Design the end piece that joins a hydraulic cylinder's rod to the swinging bracket of a rock breaker boom. The 40 mm rod ends 60 mm from the pin's axis. The 50 mm pin runs in a bronze bush, 60 mm outside and 70 mm long, between two plates that stand 76 mm apart; the bracket's side is 62 mm from the pin's axis. At relief pressure the rod pushes with 121 kN and pulls with 90 kN, and when the swing runs into its end with hot oil, a blow of about 364 kN is estimated, in compression. Dust and grit surround it. Yearly need: 80.

Push, pull and a hard blow all pass between rod and pin, and the piece must weld to the rod. S355 does both. At 80 a year it is milled from plate, with the bush's seat bored to size.

It is 70 mm thick, as long as the bush, which leaves 3 mm to each plate. Round the 60 mm seat the eye has a radius of 45 mm, so 15 mm of wall. In pull, two walls of 15 × 70 mm carry 90 kN at 43 MPa, and the round stays 17 mm clear of the bracket's side.

The neck narrows to 60 × 70 mm, larger than the rod all round, but a plain flat of that size would have room beside the rod for a fillet of only 10 mm. That has a throat of 7 mm, or about 890 mm² round the rod, and where the rod's end doesn't bear on the flat, the blow would load it to about 410 MPa. So the rod is welded right through: two bevels, at 35° to the rod's end face, run in from the sides to a land 3 mm wide along the 70 mm, on which the rod stands. They leave 20 mm of steel to the seat. Once one side is welded, its root is gouged out from the other before that is filled. The blow matters most at the weld: 364 kN on the rod's own section is about 290 MPa, still under the 325 at which S355 plate of this thickness yields. A 1 mm lead-in at one side of the seat starts the bush straight.

The part in build123d (millimetres):

```python
"""Swing cylinder eye."""

import math
from types import SimpleNamespace as Sizes
from build123d import *

SWING = Sizes(bore=80, tube=100, rod=40, neck=60, back=-371, cap=42, piston=64, pilot=40, stud=(27, 28, 32), spear=26, spear_length=34, spear_play=0.1, head=120, seat_d=86,
              thread=95, nose=4, chamber=34, seat=16, screwed=30, flange=10, guides=(2, 48), seal_w=5, seal_h=7, port=18, spot=28)
SWING_EYE_R, SWING_EYE_T, SWING_EYE_SEAT = 45, 70, 60
SWING_EYE_BEVEL, SWING_EYE_LAND = 35, 3  # the rod stands on the land, and is welded right through from both sides


def polar(origin, length, angle):
    return (origin[0] + length * math.cos(math.radians(angle)), origin[1] + length * math.sin(math.radians(angle)))


def heading(a, b):
    return math.degrees(math.atan2(b[1] - a[1], b[0] - a[0]))


def tangent(a, b):
    """The straight from circle a to circle b, each (x, y, r) and left of it; a negative r lies on the right."""
    turn = heading(a, b) - math.degrees(math.asin((b[2] - a[2]) / math.dist(a[:2], b[:2])))
    return polar(a, a[2], turn - 90), polar(b, b[2], turn - 90)


def outline(*corners):
    """A plate's outline, anticlockwise: (x, y) is a corner, (x, y, r) a round about that centre, hollow if r is negative."""
    rounds = [(*corner, 0)[:3] for corner in corners]
    sides = [tangent(a, b) for a, b in zip(rounds, rounds[1:] + rounds[:1])]
    with BuildSketch() as sketch:
        with BuildLine():
            for k, (start, end) in enumerate(sides):
                before = sides[k - 1]
                if math.dist(before[1], start) > 0.001:
                    TangentArc(before[1], start, tangent=Vector(before[1]) - Vector(before[0]))
                Line(start, end)
        make_face()
    return sketch.sketch


def bore_with_lead_in(d, thickness, at=(0, 0)):
    """Bores a plate for a pin or bush, with a chamfer at the top."""
    with Locations((*at, thickness)):
        CounterSinkHole(d / 2, d / 2 + 1, thickness, counter_sink_angle=90)


land = SWING_EYE_LAND / 2
shoulder = SWING.neck - (30 - land) * math.tan(math.radians(SWING_EYE_BEVEL))  # where the bevels begin

with BuildPart() as eye:
    extrude(outline((0, 0, SWING_EYE_R), (shoulder, -30), (SWING.neck, -land), (SWING.neck, land), (shoulder, 30)), SWING_EYE_T)
    bore_with_lead_in(SWING_EYE_SEAT, SWING_EYE_T)

result = eye.part
```
